Between a servo's motor and its second gear sits a double gear that turns freely on a fixed 1.5 mm steel pin, at up to 3,100 rpm and with 24 mN m on it at stall. Heights are from the 3.6 mm collar on which it rides: the motor's brass pinion (9 teeth, module 0.3, 20 degrees, 0.57 mm thick on the pitch circle) stands 9.0 mm away and ends at 1.1, and must turn 5.67 times faster; the second gear's wheel (49 teeth, module 0.3, 0.47 mm thick) is 9.3 mm away from 1.05 to 2.25, and must turn 4.08 times slower. Another gear rides on top at 2.5, the deck lies 0.2 below the collar's face with a groove round the collar out to 2.8 mm radius, and we need 200,000 a year, greased once for life.

The ratios give 51 teeth below and 12 above. I mould both rows in one piece of acetal, which runs well on a steel pin and against brass with one greasing.

The wheel is 0.8 mm thick, so it stays under the second gear's wheel with 0.25 mm to spare. The pinion runs up to 2.5 mm and covers that wheel's full 1.2 mm face. At stall it carries 24/1.83 = 13 N. One tooth bears it alone until the contact has climbed to 2.04 mm radius, where the slanting push crosses the tooth's middle 0.3 mm above its foot. On a foot 0.55 mm thick, that bends a tooth to about 6 x 13 x 0.3/(1.2 x 0.55²) = 64 MPa, against 65 for acetal. It only just holds, with nothing in hand for a warm servo, so the first mouldings must be stalled hot before the gear is released.

The bore is 1.55 mm, for 0.05 mm of play on the pin, with a chamfer below so that it drops on easily. The underside is flat. Three pin gates sit there at 2.3 mm radius, so their scars run in the groove.

The part in CadQuery (millimetres):

```python
"""First gear."""

import math
import cadquery as cq

lead_in = 0.2
# count, module, pressure angle, thickness, root_d, tip_d
wheel_1 = (51, 0.3, 20, 0.33, 14.25, 15.6)
pinion_1 = (12, 0.3, 20, 0.55, 3.15, 4.45)
wheel_1_t = 0.8
gear_1_h = 2.5
pin_bore_d = 1.55


def level(z):
    return cq.Workplane("XY", origin=(0, 0, z))


def polar(r, angle):
    return (r * math.cos(angle), r * math.sin(angle))


def gear_outline(plane, teeth):
    """Involute teeth with round roots. A gap points along -x."""
    z, m, pressure_angle, thickness, root_d, tip_d = teeth
    alpha, half_pitch = math.radians(pressure_angle), math.pi / z
    pitch_r, root_r = m * z / 2, root_d / 2
    base_r, foot_r = pitch_r * math.cos(alpha), root_r + 0.2 * m
    start_r = max(base_r, foot_r)
    flank = []
    for k in range(5):
        r = start_r + (tip_d / 2 - start_r) * (k / 4) ** 1.5
        roll = math.acos(min(base_r / r, 1))
        flank.append((r, thickness / (2 * pitch_r) + math.tan(alpha) - alpha - math.tan(roll) + roll))
    foot = flank[0][1]
    outline = plane.moveTo(*polar(foot_r, math.pi + half_pitch - foot))
    for k in range(z):
        mid = 2 * k * half_pitch + math.pi + half_pitch
        rising = [polar(r, mid - half) for r, half in flank]
        falling = [polar(r, mid + half) for r, half in reversed(flank)]
        if start_r > foot_r:
            outline = outline.lineTo(*rising[0])
        outline = (
            outline.spline(rising[1:], includeCurrent=True)
            .threePointArc(polar(tip_d / 2, mid), falling[0])
            .spline(falling[1:], includeCurrent=True)
        )
        if start_r > foot_r:
            outline = outline.lineTo(*polar(foot_r, mid + foot))
        outline = outline.threePointArc(
            polar(root_r, mid + half_pitch), polar(foot_r, mid + 2 * half_pitch - foot)
        )
    return outline.close()


wheel = gear_outline(level(0), wheel_1).extrude(wheel_1_t)
pinion = gear_outline(level(wheel_1_t), pinion_1).extrude(gear_1_h - wheel_1_t)

result = (
    wheel.union(pinion)
    .faces(">Z")
    .workplane(origin=(0, 0, gear_1_h))
    .hole(pin_bore_d)
    .edges(cq.selectors.NearestToPointSelector((0, 0, 0)))
    .chamfer(lead_in)
)
```
